Design the insulating wall of a vacuum switch that stands in transformer oil or air. Both ends are live, and the outside surface path between them must be at least 45 mm, within a space 80 mm across. A copper ring, 71.5 mm outside, is brazed on each end at about 830 °C; its lip, 60.2 mm in diameter, reaches 2 mm into the bore and centres the stack. Inside, a live shield has a rim 55.8 mm across, 31.7 mm above the lower end. The wall must hold high vacuum for life, with atmospheric pressure outside. A fitter may push sideways with 100 N at a point 98 mm above the lower end. Quantity: 20,000 a year.

Alumina holds vacuum, insulates and survives the braze. The tube is pressed isostatically and fired, and a plain, even wall helps it shrink evenly. The ends and seats are then ground, because firing alone won't centre the rings, and the ends are metallised for the braze.

A length of 50 mm gives the creepage with 5 to spare, so the outside needs no ribs. The 60 mm bore leaves 2.1 mm round the shield's rim. With 72 mm outside, the wall is 6 mm. The side push bends it by 100 x 98 = 9.8 N m, only about 0.5 MPa.

Each end has a seat 60.8 mm across and 2.5 deep. The 0.6 mm of play lets the copper lip grow in the furnace without bursting the ceramic, and the lip stops 0.5 short of the bottom. Chamfers of 0.5 mm protect the end edges from chipping.

The model, in CadQuery:

```python
"""Envelope."""

import cadquery as cq

ENVELOPE_D, ENVELOPE_L, ENVELOPE_CHAMFER = 72, 50, 0.5
ENVELOPE_BORE, SEAT_D, SEAT_DEPTH = 60, 60.8, 2.5  # a ground seat in each end

result = (
    cq.Workplane("XY")
    .circle(ENVELOPE_D / 2)
    .circle(ENVELOPE_BORE / 2)
    .extrude(ENVELOPE_L)
    .faces("<Z")
    .workplane()
    .circle(SEAT_D / 2)
    .cutBlind(-SEAT_DEPTH)
    .faces(">Z")
    .workplane()
    .circle(SEAT_D / 2)
    .cutBlind(-SEAT_DEPTH)
    .faces("<Z or >Z")
    .edges()
    .chamfer(ENVELOPE_CHAMFER)
)
```
